Design the sliding beam that turns screw thrust into lift in a low robot. Two ball nuts push it outward; at each end a link pushes up the deck, and a track roller carries the weight.

Datum: x from the middle, height from the screws' plane, depth from the inner face.

- Nuts: 40 mm bodies at x ±59, flanges on the inner face, four M4 shoulder screws each on a 51 mm circle. They need 1 mm of float all round.
- A 38 mm coupling passes through at x 0, height 11.
- Link and roller, both 25 mm bore: centred at x ±148 and ±169, height 0. The roller ends at x 178.
- Guide blocks, 34 wide: tops at height -8, x ±110; four M4 on 26 x 26, centred 19 behind the inner face. Steel arms for further blocks are welded to that face above them.
- An inductive switch looks down from height 41; range 4.

Worst link load: 19 kN inward, 5.9 kN down. Floor at height -36, frame sides at x ±192. 600 a year.

Everything hangs on one bar that is bored three times, so I start from its weakest section. The bar is 65 high and 50 deep. Each 42 mm bore, the nut plus its float, leaves 23 mm of height. At a nut, the worst link bends the bar with 19 kN x 89 mm = 1.69 kN m, so 1.69 x 10⁶/(23 x 50²/6) = 176 MPa. The 7 mm left over the centre bore sees more, so I choose 42CrMo4.

The 25 mm trunnions are turned from the bar itself, so no pin can work loose. The link sits against the shoulder, only 12 mm out, and the roller beyond it. An M6 thread in each end holds a plate that keeps the roller on. A sharp corner at the trunnion's root couldn't be ground, and a crack would start there: link and roller together bend it with 0.26 kN m, or 169 MPa. So the root has an undercut, 0.3 mm deep with a 0.6 mm radius; that makes it 182 MPa, which 42CrMo4 bears. It also goes 0.2 mm into the shoulder, so that the link lies flat there and doesn't ride on the radius.

Notches 34.6 mm wide let the guide blocks sit up inside the bar, with room to align them before the gap is filled. Their screws are sunk from above to a 16.5 mm grip. The bar's top passes 2 mm under the switch.

It is sawn, turned and bored; seats are milled and trunnions ground last, after the arms are on. 42CrMo4 cracks beside a cold weld, so the bar is heated to about 300 °C before the arms are welded, and cools slowly. The guide blocks' screw holes are drilled after that, as their sunk part leaves only 2 mm of wall behind the weld.

The model, in FreeCAD:

```python
"""Crosshead. Its inner face lies on z = 0, the screws' plane on y = 0. Each trunnion carries a link and a track roller."""

import FreeCAD as App
import Part
from FreeCAD import Vector
from math import cos, radians, sin, sqrt, tan

CLEARANCE = 25
FLOOR_T = 5
FLOOR_TOP = CLEARANCE + FLOOR_T
PIN_D = 25
PIN_PLAY = 0.02
RAIL_X = 160
ROLLER_D = 52
ROLLER_W = 18
STRIP_T = 5
TRACK_SEAT_T = 5
TRUNNION_X = RAIL_X + ROLLER_W + 0.1
GUIDE_X = 110
GUIDE_FIT = 0.6
GUIDE_BED = 4
RUNNER_W = 34
RUNNER_H = 24
RUNNER_PITCH = 26
RUNNER_AT = (-19, 87)
RUNNER_TOP = FLOOR_TOP + GUIDE_BED + RUNNER_H
RUNNER_GRIP = 16.5
SCREW_Z = FLOOR_TOP + TRACK_SEAT_T + STRIP_T + ROLLER_D / 2
PINION_Z = 77
MODULE = 2
TEETH = 30
SCREW_X = sqrt((MODULE * TEETH) ** 2 - (PINION_Z - SCREW_Z) ** 2)
CROSSHEAD_L, CROSSHEAD_W, CROSSHEAD_H, CROSSHEAD_LOW = 272, 50, 65, 26
NUT_D = 40
NUT_CIRCLE = 51
NUT_FLOAT = 2
METRIC = {3: (0.5, 3.4, 5.5, 2.5), 4: (0.7, 4.5, 7, 3), 5: (0.8, 5.5, 8.5, 4), 6: (1, 6.6, 10, 5), 8: (1.25, 9, 13, 6), 10: (1.5, 11, 16, 8), 16: (1.5, 17.5, 24, 14)}


def symmetric(half):
    """The points of a symmetric pattern from those of its +x half."""
    return [*half, *[(-c[0], *c[1:]) for c in reversed(half)]]


def holes(shape, plane, points, d, depth):
    """Holes that go down from plane."""
    down = plane.Rotation.multVec(Vector(0, 0, -1))
    return shape.cut([Part.makeCylinder(d / 2, depth, plane.multVec(Vector(x, y, 0)), down) for x, y in points])


def blind_holes(shape, plane, points, d, depth, core, core_depth):
    """Holes of d, drilled on at core to a 118 degree point."""
    shape = holes(shape, plane, points, d, depth)
    shape = holes(shape, plane, points, core, core_depth)
    down = plane.Rotation.multVec(Vector(0, 0, -1))
    return shape.cut([Part.makeCone(core / 2, 0, core / 2 / tan(radians(59)), plane.multVec(Vector(x, y, -core_depth)), down) for x, y in points])


def tapped_holes(shape, plane, points, d, depth):
    pitch = METRIC[d][0]
    return blind_holes(shape, plane, points, d, depth, round(d - pitch, 1), depth + 3 * pitch)


def bolt_circle(d, count, start=0):
    return [(d / 2 * cos(radians(start + 360 * k / count)), d / 2 * sin(radians(start + 360 * k / count))) for k in range(count)]


def corners_of(width, length, x=0, y=0):
    return [(x + i * width / 2, y + j * length / 2) for i, j in ((-1, -1), (1, -1), (1, 1), (-1, 1))]


def nut_screws():
    return bolt_circle(NUT_CIRCLE, 4, 45)


def undercut_ring(r):
    """DIN 509 F 0.6 x 0.3, from the shoulder, about the x axis."""
    fillet = 0.6
    start = Vector(-0.2, r - 0.3 + fillet, 0)
    middle = Vector(-0.2 + fillet * (1 - sqrt(0.5)), r - 0.3 + fillet * (1 - sqrt(0.5)), 0)
    end = Vector(-0.2 + fillet, r - 0.3, 0)
    points = [end, Vector(1.4, r - 0.3, 0), Vector(3.6, r + 0.3, 0), Vector(0.2, r + 3.2, 0), Vector(-0.2, r + 0.4, 0), start]
    edges = [Part.Arc(start, middle, end).toShape()]
    edges += [Part.LineSegment(a, b).toShape() for a, b in zip(points, points[1:])]
    return Part.Face(Part.Wire(edges)).revolve(Vector(0, 0, 0), Vector(1, 0, 0), 360)


top, face, seat = CROSSHEAD_H - CROSSHEAD_LOW, App.Placement(), RUNNER_TOP - SCREW_Z
part = Part.makeBox(CROSSHEAD_L, CROSSHEAD_H, CROSSHEAD_W, Vector(-CROSSHEAD_L / 2, -CROSSHEAD_LOW, -CROSSHEAD_W))
part = holes(part, face, symmetric([(SCREW_X, 0)]), NUT_D + NUT_FLOAT, CROSSHEAD_W)  # the nuts float in these bores, and only push
part = holes(part, face, [(0, PINION_Z - SCREW_Z)], NUT_D + NUT_FLOAT, CROSSHEAD_W)  # the way for the coupling
part = tapped_holes(part, face, symmetric([(SCREW_X + x, y) for x, y in nut_screws()]), 4, 7)
r = (PIN_D - PIN_PLAY) / 2
undercut = undercut_ring(r)
for side in (1, -1):
    end = App.Placement(Vector(side * TRUNNION_X, 0, -CROSSHEAD_W / 2), App.Rotation(Vector(0, 1, 0), side * 90))
    trunnion = Part.makeCylinder(r, TRUNNION_X - CROSSHEAD_L / 2, end.Base, Vector(-side, 0, 0))
    rim = [e for e in trunnion.Edges if e.CenterOfMass.distanceToPoint(end.Base) < 0.01]
    part = part.fuse(trunnion.makeChamfer(0.5, rim)).removeSplitter()
    part = tapped_holes(part, end, [(0, 0)], 6, 15)
    root = App.Placement(Vector(side * CROSSHEAD_L / 2, 0, -CROSSHEAD_W / 2), App.Rotation(Vector(0, 0, 1), 90 - side * 90))
    part = part.cut(undercut.transformed(root.toMatrix()))
    width = RUNNER_W + GUIDE_FIT
    part = part.cut(Part.makeBox(width, CROSSHEAD_H, CROSSHEAD_W, Vector(side * GUIDE_X - width / 2, seat - CROSSHEAD_H, -CROSSHEAD_W)))
    above = App.Placement(Vector(side * GUIDE_X, top, RUNNER_AT[0]), App.Rotation(Vector(1, 0, 0), -90))
    part = holes(part, above, corners_of(RUNNER_PITCH, RUNNER_PITCH), 4.5, top - seat)
    part = holes(part, above, corners_of(RUNNER_PITCH, RUNNER_PITCH), 8, top - seat - RUNNER_GRIP)

result = part.removeSplitter()
Part.show(result)
```
